The console beside an excavator's seat holds the control lever's cable. A fitter needs to reach inside a few times a year, and otherwise the opening must stay shut.

- Console wall: flat 3 mm sheet, 595 long and 350 high, standing on the floor.
- Opening: 228 × 132 mm, its centre 48 mm behind the wall's middle and 112 mm above the floor.
- The lever's housing takes up the wall from 205 mm above the floor.
- The wall can take inserted nuts wherever the cover needs them.
- A boot may press on the middle with 1 kN.
- Rain and mud reach it; it need not be watertight.
- Two a year.

A flat cover is enough, since nothing has to seal. It is laser-cut from 3 mm S235 and painted, with no bends to set up for two pieces a year.

It measures 276 × 180 mm, so it overlaps the opening by 24 mm all round. That leaves 14 mm between each screw's centre and the opening's edge, enough for a pressed-in M6 nut. The lower edge stays 22 mm above the floor, and the upper edge at 202 mm clears the lever's housing.

For the boot, I take a strip as wide as the short span: 1,000 N × 132 mm ÷ 4 over a section of 132 × 3 mm gives 167 MPa, under the steel's 235.

Fourteen 6.6 mm holes run round the edge, 64 mm apart along it and 53 mm up it. The corners have a 6 mm radius, so they don't catch clothing.

The model, in build123d:

```python
"""Hatch."""

from collections import namedtuple
from build123d import *

CLEAR = {3: 3.4, 5: 5.5, 6: 6.6, 8: 9, 10: 11, 12: 13.5, 14: 15.5, 16: 17.5, 20: 22, 24: 26}
Hatch = namedtuple("Hatch", "size at bolts")
LEFT_HATCH = Hatch((276, 180), (48, 112), (5, 4))
HATCH_T = 3
HATCH_RIM = 16


def holes(d, points):
    """Round holes in the sketch that is being drawn."""
    with Locations(*points):
        Circle(d / 2, mode=Mode.SUBTRACT)


def shifted(points, by):
    return [(x + by[0], y + by[1]) for x, y in points]


def hatch_bolts(hatch):
    (across, up), (wide, high) = hatch.bolts, [side - HATCH_RIM - 4 for side in hatch.size]
    return shifted([(wide * (i / (across - 1) - 0.5), high * (j / (up - 1) - 0.5)) for i in range(across) for j in range(up)
                    if i in (0, across - 1) or j in (0, up - 1)], hatch.at)


hatch = LEFT_HATCH

with BuildPart() as part:
    with BuildSketch():
        with Locations(hatch.at):
            RectangleRounded(*hatch.size, 6)
        holes(CLEAR[6], hatch_bolts(hatch))
    extrude(amount=HATCH_T)

result = part.part
```
